Two bars form a light folding chain in front of each exoskeleton leg, from thigh to heel. This is the upper one. It follows the leg and carries only its own weight.

Needed: two a year, for indoor use.

- Top pivot, the datum: a bronze journal 11.95 mm in diameter and 4.5 mm long, between a flange and a washer.
- Lower end: an 8 mm corner bolt joins it to the next bar.
- The shank can be shortened by 25 or 50 mm. The corner bolt must then move from 425 mm to 400 or 375 mm from the top pivot.
- The wearer changes the setting with a spanner, without swapping parts.

With only its own weight to bear, the bar can be aluminium. I cut it from 4 mm 6061-T6 sheet, which leaves 0.5 mm of end play on the 4.5 mm journal. It is 35 mm wide.

The pivot is reamed to 12 mm for a free running fit. Three 8.2 mm holes, drilled in a jig, take the corner bolt, one for each shank setting. The 400 and 375 mm holes lie on the bar's centre line. The 425 mm hole stands 22 mm to one side in a short toe, and its distance is measured straight from the pivot, so the chain's length is right.

Two further 5 mm holes near the toe are laser cut with the outline. Corners are rounded to 2 mm and the bar is painted, with the pivot bore masked: its clearance on the journal is only 0.05 mm, and paint would fill that.

The model, in build123d:

```python
"""Shin bar."""

import math
from build123d import *

SHORTER = (0, 25, 50)  # settings of the shank and of the shin bar; both stand at their longest
SHIN_BAR = 425
BAR = 4
SHIN_WIDTH = 35
BAR_END = 14
SHIN_TOE = 22
JOURNAL = 12


def plate(outline, thickness, cut=(), drilled=(), reamed=(), tapped=()):
    """A flat piece from its outline, with holes given as (x, y, diameter)."""
    with BuildPart() as part:
        with BuildSketch():
            add(outline)
            for x, y, d in (*cut, *drilled, *reamed, *tapped):
                with Locations((x, y)):
                    Circle(d / 2, mode=Mode.SUBTRACT)
        extrude(amount=thickness)
    return part.part


def rounded(corners, radius):
    with BuildSketch() as outline:
        Polygon(*corners, align=None)
        fillet(outline.vertices(), radius)
    return outline.sketch


SHIN_RUN = math.sqrt(SHIN_BAR**2 - SHIN_TOE**2)
SHIN_BAR_HOLES = {"cut": [(SHIN_RUN - 2, -9, 5), (SHIN_RUN - 12, 4, 5)], "reamed": [(0, 0, JOURNAL)],
                  "drilled": [(SHIN_RUN, SHIN_TOE, 8.2), *((SHIN_BAR - less, 0, 8.2) for less in SHORTER[1:])]}  # a hole for the corner pin at each setting


def shin_bar_outline():
    half, toe = SHIN_WIDTH / 2, SHIN_TOE + BAR_END
    return rounded([(-BAR_END, -half), (SHIN_RUN + 4, -half), (SHIN_RUN + 15, toe), (SHIN_RUN - 10, toe), (SHIN_RUN - 16, half), (-BAR_END, half)], 2)


result = plate(shin_bar_outline(), BAR, **SHIN_BAR_HOLES)
```
